Every welding robot we ship must show its type, serial number, supply and load on the front of its base, and still show them after years of spatter, solvent and wiping.

The plate goes on a flat, painted face of the casting that leans back 9°. Four 2 mm holes for grooved pins are drilled there, 52 mm apart across and 38 mm up; their centre is the datum. The pins' heads are 3.6 mm across. Another label starts 23 mm above the datum, the foot begins 31 mm below it, and the flat narrows upward, to 60 mm across where that other label starts. Adhesive behind the plate is allowed. No edge may stand off far enough to catch a glove.

A printed film would lift or burn under spatter, so this is metal: 5052-H32 aluminium sheet, laser cut and tumbled to take off the burr. It doesn't rust where the surface gets scratched.

A blank plate would miss the main need, so the type, serial number, supply and load are laser engraved 0.1 mm deep after tumbling, with capitals 3.2 mm high. Cut into the metal, they can't be wiped or dissolved away as ink can, and 0.4 mm of sheet stays under them. The four lines lie between the upper and lower pins, at least 4 mm from their heads. The model carries the first serial number; each further plate gets its own.

At 0.5 mm thick it lies close to the face and offers little edge to a glove. The corners have a 2 mm radius for the same reason.

The outline is 58 x 44 mm. That leaves 3 mm from each pin's centre to the edge, so the 1.8 mm radius of the head lies wholly on the plate, and the top edge stays 1 mm below the next label. The four holes are 2.2 mm. The 0.2 mm of play lets all four pins go in through the plate although the casting's holes are drilled separately. The adhesive takes up that play and keeps the plate from rattling.

The model, in build123d:

```python
"""Rating plate."""

from build123d import *

DOWN = (Align.CENTER, Align.CENTER, Align.MAX)


def grid_of(length, width):
    return [(x * length / 2, y * width / 2) for x, y in ((1, 1), (-1, 1), (-1, -1), (1, -1))]


TYPE_PLATE = (56, 14)
RATING_PINS = grid_of(52, 38)
RATING_PLATE = (58, 44)
LABEL_T = 0.5
TAG_HOLE = 2.2
SERIAL = "00001"  # each plate gets its own
RATING_TEXT = ("6-AXIS WELDING ARM", f"SERIAL NO. {SERIAL}", "SUPPLY 200 V 3~ 1 kW", "LOAD 10 kg")
TEXT_SIZE, TEXT_PITCH, TEXT_DEPTH = 4.4, 7, 0.1  # a font of this size has capitals 3.2 mm high


def holes(plane, spots, d, depth):
    """Holes that go down from the plane."""
    with Locations(*[plane * Pos(*spot) for spot in spots]):
        Cylinder(d / 2, depth, align=DOWN, mode=Mode.SUBTRACT)


def make_type_plate(size=TYPE_PLATE):
    with BuildPart() as plate:
        with BuildSketch():
            RectangleRounded(*size, 2)
        extrude(amount=LABEL_T)
    return plate.part


def level(z):
    return Plane.XY.offset(z)


with BuildPart() as plate:
    add(make_type_plate(RATING_PLATE))
    holes(level(LABEL_T), RATING_PINS, TAG_HOLE, LABEL_T)
    with BuildSketch(level(LABEL_T)):  # laser engraved after tumbling
        for k, line in enumerate(RATING_TEXT):
            with Locations((0, TEXT_PITCH * ((len(RATING_TEXT) - 1) / 2 - k))):
                Text(line, TEXT_SIZE)
    extrude(amount=-TEXT_DEPTH, mode=Mode.SUBTRACT)

result = plate.part
```
